The hydraulic unit of a surface grinder sits in a cabinet behind an opening that must be closed, yet stay easy to open for service. The opening reaches from y = 42 to 585 (rearward) and z = 50 to 740 (up from the floor), in a flat upright side with M5 threads at y = 32 and 595, each at z = 80, 395 and 710. Inside, the pump's motor stands between z = 266 and 479 and needs air, as up to 163 W also goes into the oil of the tank below it; fingers must stay out, abrasive dust settles on everything around, and 60 are needed a year.

What is asked for is a lid that breathes. A flat sheet of 2 mm S235 is enough, because six screws hold it against a flat side and it carries only itself, about 6.4 kg. It is laser cut, vents included, and painted.

- **Outline:** 583 x 730 mm, which laps the opening by 20 mm all round. The screws sit in the middle of that lap, in 5.5 mm holes.
- **Vents:** two groups of 15 slots, centred at z = 170 and 620. One lies below the motor and one above it, so warm air leaves at the top and draws cool air in below. Each group opens about 89 cm².
- **Slot size:** 100 x 6 mm. A finger doesn't pass 6 mm, and dust can't settle on an upright face and drop through.

The corners have a radius of 8 mm, and the edges of outline and slots are broken by 0.3 mm, since the cover is lifted off by hand.

CAD program (build123d, mm):

```python
"""Side cover."""

import math
from build123d import *

ADD = Mode.ADD
CUT = Mode.SUBTRACT
RIGHT = (1, 0, 0)
LEFT = (-1, 0, 0)
BACK = (0, 1, 0)
UP = (0, 0, 1)
STANDING = (Align.CENTER, Align.CENTER, Align.MIN)
CLEARANCE = {3: 3.4, 4: 4.5, 5: 5.5, 6: 6.6, 8: 9, 10: 11, 12: 13.5}
EDGE_BREAK = 0.3


def seat(point, way):
    """A place whose z points along way: a screw's head lies on that side, its hole on the other."""
    return Plane(point, x_dir=BACK if way[0] else RIGHT, z_dir=way).location


def corners_of(us, vs, r=0):
    return [(us[0], vs[0], r), (us[1], vs[0], r), (us[1], vs[1], r), (us[0], vs[1], r)]


COVER = 2
CABINET_HALF = 508
OPENING_Y, OPENING_Z = (42, 585), (50, 740)
OPENING_MID = (sum(OPENING_Y) / 2, sum(OPENING_Z) / 2)
SIDE_COVER_LAP = 20
SIDE_COVER_SCREWS = [seat((-CABINET_HALF - COVER, y, z), LEFT) for y in (OPENING_Y[0] - 10, OPENING_Y[1] + 10) for z in (80, 395, 710)]


def across(axis, at):
    """The sketch plane across an axis. Its two coordinates are, across x: y, z; across y: x, z; across z: x, y."""
    return {"x": Plane.YZ.offset(at), "y": Plane.XZ.offset(-at), "z": Plane.XY.offset(at)}[axis]


def outline(plane, corners):
    """A closed outline through corners (u, v) or (u, v, radius)."""
    with BuildSketch(plane) as sketch:
        Polygon(*[c[:2] for c in corners], align=None)
        for u, v, radius in (c for c in corners if len(c) == 3 and c[2]):
            fillet(sketch.vertices().sort_by_distance((u, v, 0))[0], radius)
    return sketch.sketch


def prism(axis, corners, span, mode=ADD, draft=0):
    """From the first of span to the second, narrowing on the way by the draft."""
    way = Vector({"x": RIGHT, "y": BACK, "z": UP}[axis]) * math.copysign(1, span[1] - span[0])
    face = outline(across(axis, span[0]), corners).face()
    extrude(face if face.normal_at().dot(way) > 0 else -face, abs(span[1] - span[0]), taper=draft, mode=mode)


def block(xs, ys, zs, mode=ADD, r=0, axis="z", draft=0):
    """A block between limits, with its edges along axis rounded to r."""
    us, vs, span = {"x": (ys, zs, xs), "y": (xs, zs, ys), "z": (xs, ys, zs)}[axis]
    prism(axis, corners_of(sorted(us), sorted(vs), r), span, mode, draft)


def grown(span, by):
    return (span[0] - by, span[1] + by)


def rounds(d, zs, places=(Location(),), mode=ADD):
    """A cylinder along the z of each place."""
    with Locations(*[p * Pos(0, 0, min(zs)) for p in places]):
        Cylinder(d / 2, abs(zs[1] - zs[0]), align=STANDING, mode=mode)


def bore(d, zs, places=(Location(),)):
    rounds(d, zs, places, CUT)


def holes(places, d, depth):
    """Holes that start at screws' seats."""
    bore(d, (-depth, 0), places)


def side_cover_blank():
    with BuildPart() as cover:
        block((-CABINET_HALF - COVER, -CABINET_HALF), grown(OPENING_Y, SIDE_COVER_LAP), grown(OPENING_Z, SIDE_COVER_LAP), r=8, axis="x")
        with BuildSketch(across("x", -CABINET_HALF)):  # vents for the pump's motor
            with Locations((OPENING_MID[0], 170), (OPENING_MID[0], 620)):
                with GridLocations(130, 18, 3, 5):
                    SlotOverall(100, 6)
        extrude(amount=-COVER, mode=CUT)
        holes(SIDE_COVER_SCREWS, CLEARANCE[5], COVER)
    return cover.part


blank = side_cover_blank()
thick = COVER

with BuildPart() as sheet:
    add(blank)
    corners = sheet.edges().filter_by(lambda edge: abs(edge.length - thick) < 0.001)
    cuts = sheet.faces().filter_by(lambda face: any(edge in corners for edge in face.edges()))
    chamfer([edge for edge in cuts.edges() if edge not in corners and not edge.is_closed], EDGE_BREAK)

result = sheet.part
```
